Where a robot's wrist head is bolted to the output face of a strain-wave reducer, a drive shaft comes through the reducer's middle, and this piece holds that shaft's front bearing and centres the head. From the output face, the reducer has a 40 mm bore, 13 mm deep, ending at a shoulder with a 34 mm opening, and the head has a 40 mm bore on the other side; the bearing (6900, 10 × 22 × 6) lies 5 to 11 mm deep, and in front of it turns a mitre gear 28.3 mm across that pushes the shaft into the reducer with about 145 N at the peak. A bush for the mating gear's shaft reaches into the head's bore: from 16 mm off the centre outward, it comes within 2.01 mm of the output face. The reducer's own thin bearing must not be loaded during assembly, and 2,000 pieces a year are wanted.

One outside diameter does both centring jobs: 39.98 mm, sliding into the reducer's bore and standing 1.6 mm out of it into the head's. It is turned in the same chucking as the bearing's bore, so shaft and head share one centre.

The mating shaft's bush sets how far the front end may stand out. At 2 mm it would clear the bush by only 0.01 mm. Ordinary tolerances use that up, and the bush, which sits in the head, would then land on this piece and hold the head off the reducer's face. So the piece stands 1.6 mm out and is 14.6 mm long. That leaves 0.4 mm to the bush, and 0.7 mm of full diameter in the head's bore between the two chamfers.

The piece slides in up to the reducer's shoulder and is held with retaining compound. A press fit would send its force through the reducer's bearing. The gear's thrust goes from the bearing to a 2 mm lip with an 18 mm opening, and from there through the solid ring round it to that shoulder, so the compound doesn't carry it.

The bearing's seat is 22 mm wide and 6 deep. In front of it the bore opens to 34 mm, which leaves nearly 3 mm round the mitre gear and a 3 mm wall. C45 is strong enough untreated, and as everything is round, turning finishes it.

CAD program (CadQuery, mm):

```python
"""Bearing carrier. Slides into the A5 reducer's output, up to the shoulder that takes the mitre's thrust; it centres the head and holds the mitre shaft's bearing.
Z counts from the wrist's centre: the reducer's output face lies at Z = 57, and its bore runs from there toward +Z"""

import cadquery as cq

SLIP = 0.04
HEAD_TOP = 57
RING_TEETH = 74
SPUR_TEETH = 14
SPUR_MODULE = 1
CROSS_SHAFT = SPUR_MODULE * (RING_TEETH + SPUR_TEETH) / 2
CROSS_BEARINGS = (18, 30.5)  # the first is the distance from the mitre gears' apex to the bearing; the second is not used here
BEVEL_ROOM = 40

CARRIER_SEAT, CARRIER_TOP = CROSS_SHAFT + CROSS_BEARINGS[0], CROSS_SHAFT + CROSS_BEARINGS[0] + 8
CARRIER_LOW = HEAD_TOP - 1.6  # the front end, 0.4 short of the bush of the mating gear's shaft
CARRIER_RADIUS = (BEVEL_ROOM - SLIP / 2) / 2
EDGE = 0.4
BEARING_CARRIER = [
    (17, CARRIER_LOW),
    (CARRIER_RADIUS - EDGE, CARRIER_LOW),
    (CARRIER_RADIUS, CARRIER_LOW + EDGE),
    (CARRIER_RADIUS, CARRIER_TOP - EDGE),
    (CARRIER_RADIUS - EDGE, CARRIER_TOP),
    (9, CARRIER_TOP),
    (9, CARRIER_SEAT + 6),
    (11, CARRIER_SEAT + 6),
    (11, CARRIER_SEAT),
    (11.5, CARRIER_SEAT - 0.5),
    (17, CARRIER_SEAT - 0.5),
]

result = (
    cq.Workplane("XZ")
    .polyline(BEARING_CARRIER)
    .close()
    .revolve(360, (0, 0, 0), (0, 1, 0))
)
```
